Design the fixed plate that joins a steered drive wheel to its vehicle; 200 a year, dry halls. Datum: centre of the top face.

- Chassis: four M16 bolts on a 420 mm square.
- Motor, on top at the centre: spigot 119.9 mm, 10 deep; four M10 screws at radius 116, first at 30°. Its 80 mm nose passes down.
- Steering bearing's fixed ring, below at the centre: 205.9 mm across, twelve M10 threads at radius 82, first at 15°. The motor covers them.
- Reducer, on top at (-144.2, -144.2): spigot 129.9 mm; four M12 screws on a 165 mm circle, along x and y. Its 78 mm pinion passes down.
- Three M12 x 1 switches: radius 158, at 79°, 101°, 270°.
- Stop block: radius 137, 260°; 24 mm radially, 10° wide, M12 screw; 15 kN sideways.
- 16 mm service opening: radius 128, 158°.
- Bracket: M6 at y 195, x -10, 78, 150. Clips: M4 at radius 158, 135° and 178°.

The ring pushes up with 34.3 kN.

The load enters at the ring and leaves at four corners, so the plate bends across its middle. Half the load, 17.2 kN, acts at 210 mm against the ring's half at about 52 mm. On 370 x 30 mm of section beside the motor's bore that is about 50 MPa, low for S355, and 30 mm also gives the M16, M12 and M10 screws full threads.

The blank is thermally cut to 490 mm square with clipped corners, then drilled and milled. That needs no pattern or die, only a drilling jig.

A 3 mm deep register underneath centres the ring. Its screws sit in counterbores 11 mm deep, so their 10 mm heads stay below the motor's foot. The 130 mm reducer bore lets the pinion through with the reducer assembled.

The stop block gets a pocket 8 mm deep, so steel takes the 15 kN and its screw only holds it in. Outer edges are chamfered 1 mm, and the plate is painted, with its bores, register, pocket and threads masked: the parts that fit there have only 0.05 mm of room all round, which a coat of paint would fill.

The model, in FreeCAD:

```python
"""Mounting plate."""

import math

import FreeCAD as App
import Part
from FreeCAD import Vector

PLATE_T = 30
PLATE_W = 490
PLATE_CLIP = 30
LIMIT_TURN = 169
STOP_TURN = 170
EDGE_BREAK = 0.5  # the chamfer on cut edges that a hand meets
SLEW_MODULE = 3
SLEW_TEETH = 112
STEER_TEETH = 24
STEER_OFFSET = SLEW_MODULE * (SLEW_TEETH + STEER_TEETH) / 2
PITCH = {4: 0.7, 5: 0.8, 6: 1, 8: 1.25, 10: 1.5, 12: 1.75, 16: 2}
CLEAR = {4: 4.5, 6: 6.6, 8: 9, 10: 11, 12: 13.5, 16: 17.5}
CAP_HEAD = {4: (7, 3), 5: (8.5, 4), 6: (10, 5), 8: (13, 6), 10: (16, 8), 12: (18, 10)}  # ISO 4762: diameter, key
CHASSIS_SQUARE, CHASSIS_THREAD = 420, 16
MOTOR_PILOT, REDUCER_PILOT, REDUCER_CIRCLE = 120, 130, 165  # 142-frame gearhead: pilot 130, four M12 on 165
REDUCER_XY = (-STEER_OFFSET / math.sqrt(2),) * 2
FOOT_R, FOOT_ANGLE = 116, 30
SWITCH_R = 158
SWITCH_ANGLE = 270
STOP_R = 137
STOP_ANGLE = 260
STOP_DEPTH = 24
STOP_CORNER = 4
STOP_SUNK = 8
STOP_PLAY = 0.05
SERVICE_ANGLE = 158  # steering brings the grease nipple and each of the outer ring's screws under this hole
CLIP_R = 158
CLIP_ANGLES = (178, 135)
BRACKET_X, BRACKET_Y, BRACKET_HOLES = 70, 220, [(-80, -25), (80, -25), (8, -25)]  # the third is the earth point
INNER_D = 206
INNER_RECESS = 3
OUTER_SCREW_R, INNER_SCREWS, INNER_SCREW_R = 128, 12, 82
ACCESS_D = 16


def polar(r, degrees):
    return r * math.cos(math.radians(degrees)), r * math.sin(math.radians(degrees))


def circle_of(r, count, start=0):
    return [polar(r, start + 360 * k / count) for k in range(count)]


def placed(shape, xy, z=0, turn=0):
    """A copy turned about x, then moved to its place."""
    return shape.rotated(Vector(0, 0, 0), Vector(1, 0, 0), turn).translated(Vector(xy[0], xy[1], z))


def tap_drill(d):
    return round(d - PITCH[d], 2)


def drill_depth(d, depth):
    """Full-diameter depth of the hole under a blind thread."""
    return depth + 3 * PITCH[d]


def drill_point(d):
    return d / 2 * math.tan(math.radians(20))


def tapped(d, depth):
    """A blind tapped hole, down from z = 0."""
    core, bottom = tap_drill(d), drill_depth(d, depth)
    point = drill_point(core)
    thread = Part.makeCylinder(d / 2, depth, Vector(0, 0, -depth))
    drill = Part.makeCylinder(core / 2, bottom - depth, Vector(0, 0, -bottom))
    tip = Part.makeCone(0, core / 2, point, Vector(0, 0, -bottom - point))
    return thread.multiFuse([drill, tip])


def bored(d, depth, lead):
    """A plain hole, down from z = 0, with a lead-in."""
    hole = Part.makeCylinder(d / 2, depth - lead, Vector(0, 0, -depth))
    return hole.fuse(Part.makeCone(d / 2, d / 2 + lead, lead, Vector(0, 0, -lead)))


def counterbored(d, seat, depth):
    """Room for a cap screw whose head bears at that depth."""
    r = CAP_HEAD[d][0] / 2 + 1
    head = Part.makeCylinder(r, seat, Vector(0, 0, -seat))
    return head.fuse(Part.makeCylinder(CLEAR[d] / 2, depth - seat, Vector(0, 0, -depth)))


REDUCER_HOLES = [(REDUCER_XY[0] + x, REDUCER_XY[1] + y) for x, y in circle_of(REDUCER_CIRCLE / 2, 4)]
CHASSIS_HOLES = circle_of(CHASSIS_SQUARE / math.sqrt(2), 4, 45)
FOOT_HOLES, INNER_HOLES = circle_of(FOOT_R, 4, FOOT_ANGLE), circle_of(INNER_SCREW_R, INNER_SCREWS, 15)
PLATE_BRACKET_HOLES = [(BRACKET_X + x, BRACKET_Y + y) for x, y in BRACKET_HOLES]
SWITCH_XY, STOP_XY, PLATE_EDGE, INNER_SEAT, BRACKET_TAP = polar(SWITCH_R, SWITCH_ANGLE), polar(STOP_R, STOP_ANGLE), 1, 11, 14
LIMIT_HOLES, SERVICE_XY = [polar(SWITCH_R, SWITCH_ANGLE + way * LIMIT_TURN) for way in (1, -1)], polar(OUTER_SCREW_R, SERVICE_ANGLE)
CLIP_HOLES, CLIP_TAP = [polar(CLIP_R, a) for a in CLIP_ANGLES], 9
SWITCH_HOLES = [SWITCH_XY, *LIMIT_HOLES]
TOP_MOUTHS = [(CHASSIS_THREAD, CHASSIS_HOLES)]
UNDER_MOUTHS = [*TOP_MOUTHS, (ACCESS_D, [SERVICE_XY]), (12, REDUCER_HOLES + SWITCH_HOLES), (10, FOOT_HOLES)]


def stop_corners(grow=0):
    """The plan of the stop block, so much larger all round; x is radial, and the flanks point at the steering axis."""
    lean, h = math.radians((180 - STOP_TURN) / 2), STOP_DEPTH / 2 + grow
    half = lambda x: (STOP_R + x) * math.tan(lean) + grow / math.cos(lean)
    return [(-h, -half(-h)), (h, -half(h)), (h, half(h)), (-h, half(-h))]


def stop_body(height, grow=0):
    points = [Vector(x, y, 0) for x, y in stop_corners(grow)]
    body = Part.Face(Part.makePolygon(points + points[:1])).extrude(Vector(0, 0, height))
    return body.makeFillet(STOP_CORNER + grow, [e for e in body.Edges if e.BoundBox.ZLength > height / 2])


part = Part.makeBox(PLATE_W, PLATE_W, PLATE_T, Vector(-PLATE_W / 2, -PLATE_W / 2, -PLATE_T))
part = part.makeChamfer(PLATE_CLIP, [e for e in part.Edges if e.BoundBox.ZLength > PLATE_T / 2])
part = part.makeChamfer(PLATE_EDGE, [e for e in part.Edges if e.BoundBox.ZLength < PLATE_T / 2])
part = part.cut(bored(MOTOR_PILOT, PLATE_T, 1))
for z, turn in ((0, 0), (-PLATE_T, 180)):
    part = part.cut(placed(bored(REDUCER_PILOT, PLATE_T, 1), REDUCER_XY, z, turn))
# register for the inner ring
part = part.cut(placed(bored(INNER_D, INNER_RECESS, 0.5), (0, 0), -PLATE_T, 180))
for mouths, z, turn in ((TOP_MOUTHS, 0, 0), (UNDER_MOUTHS, -PLATE_T, 180)):
    for d, holes in mouths:
        for xy in holes:
            part = part.cut(placed(bored(d, PLATE_T, EDGE_BREAK), xy, z, turn))
part = part.cut(Part.makeCylinder(CLEAR[12] / 2, PLATE_T, Vector(*STOP_XY, -PLATE_T)))

# pocket for the stop block
pocket = stop_body(STOP_SUNK, STOP_PLAY).rotated(Vector(0, 0, 0), Vector(0, 0, 1), STOP_ANGLE)
part = part.cut(placed(pocket, STOP_XY, -PLATE_T))
stop_centre = Vector(*STOP_XY, -PLATE_T)
rim = [
    e for e in part.Edges
    if abs(e.CenterOfMass.z + PLATE_T) < 1e-4 and e.CenterOfMass.distanceToPoint(stop_centre) < 20
]
part = part.makeChamfer(EDGE_BREAK, rim)

for xy in INNER_HOLES:  # under the motor
    part = part.cut(placed(counterbored(10, INNER_SEAT, PLATE_T), xy))
for xy in PLATE_BRACKET_HOLES:
    part = part.cut(placed(tapped(6, BRACKET_TAP), xy))
for xy in CLIP_HOLES:
    part = part.cut(placed(tapped(4, CLIP_TAP), xy))

result = part.removeSplitter()
Part.show(result)
```
